The door of a control cabinet closes with a quarter-turn lock whose cam swings behind a fixed edge. That edge is missing: the cabinet's side wall is 1.2 mm sheet with a bare front edge.

From the cabinet's middle plane (y), the cart's axle (x, forward) and the floor (z):
- Side wall: inside face at y = -298.8, front edge at x = 447.
- Cam, closed: 20 mm wide at z = 645, reaching to y = -239, its front face at x = 443.8.
- Pull on the door: 150 N.
- Battery: slides in from the front, out to y = -230, up to z = 445.
- Electrical plate: also goes in from the front, at the lock's height, out to y = -210.

The part never has to come out. We need 60 a year.

I fold an angle from 2 mm DC01. One leg, 44 mm wide, lies on the side wall for welding. The other runs across the opening, flush with the wall's front edge at x = 447, and ends at y = -225. The cam overlaps it by 14 mm with a gap of 1.2 mm, and the electrical plate still passes with 15 mm to spare.

A folded leg needs that gap: half a degree in the fold moves its edge by 74 x sin 0.5° = 0.6 mm. With the striker only 1 mm further back the gap would be 0.2 mm, and the cam could strike the leg instead of swinging behind.

The battery is 5 mm too wide to pass that leg, so the striker can't run the full height. It's 360 mm long, centred on the lock, and starts at z = 465, above the battery's path.

The cam pulls about 65 mm from the fold. Spread over some 150 mm of its length, the leg bends at 150 x 65 / (150 x 2² / 6) = 98 MPa, which DC01 stands. The long weld leg also stiffens the wall's thin edge where the door pulls on it.

The model, in build123d:

```python
"""Striker. X and y are measured as in the brief; z = 0 is the lock's height, 645 above the floor."""

from build123d import *

HALF_W = 300
CAB_T = 1.2
SEAM_X = 447
FLOOR_T = 2
STRIKER_Y = -225
STRIKER_L = 360


def bent(plane, thick, radius, *points):
    """The section of a folded sheet that lies to the left of the points, with that inside radius at each corner."""
    path = [Vector(*p) for p in points]
    left = [Vector(0, 0, 1).cross((b - a).normalized()) for a, b in zip(path, path[1:])]
    mitres = [left[0], *((a + b) / (1 + a.dot(b)) for a, b in zip(left, left[1:])), left[-1]]
    other = [p + m * thick for p, m in zip(path, mitres)]
    section = Face(Wire.make_polygon(path + other[::-1]))
    for k in range(1, len(path) - 1):
        outer, inner = (path[k], other[k]) if left[k - 1].cross(left[k]).Z > 0 else (other[k], path[k])
        for corner, r in ((inner, radius), (outer, radius + thick)):
            section = section.fillet_2d(r, [section.vertices().sort_by_distance(corner)[0]])
    return section.moved(plane.location)


with BuildPart() as striker:
    extrude(bent(Plane.XY, FLOOR_T, 3, (SEAM_X - 44, CAB_T - HALF_W), (SEAM_X, CAB_T - HALF_W), (SEAM_X, STRIKER_Y)), amount=STRIKER_L / 2, both=True)

result = striker.part
```
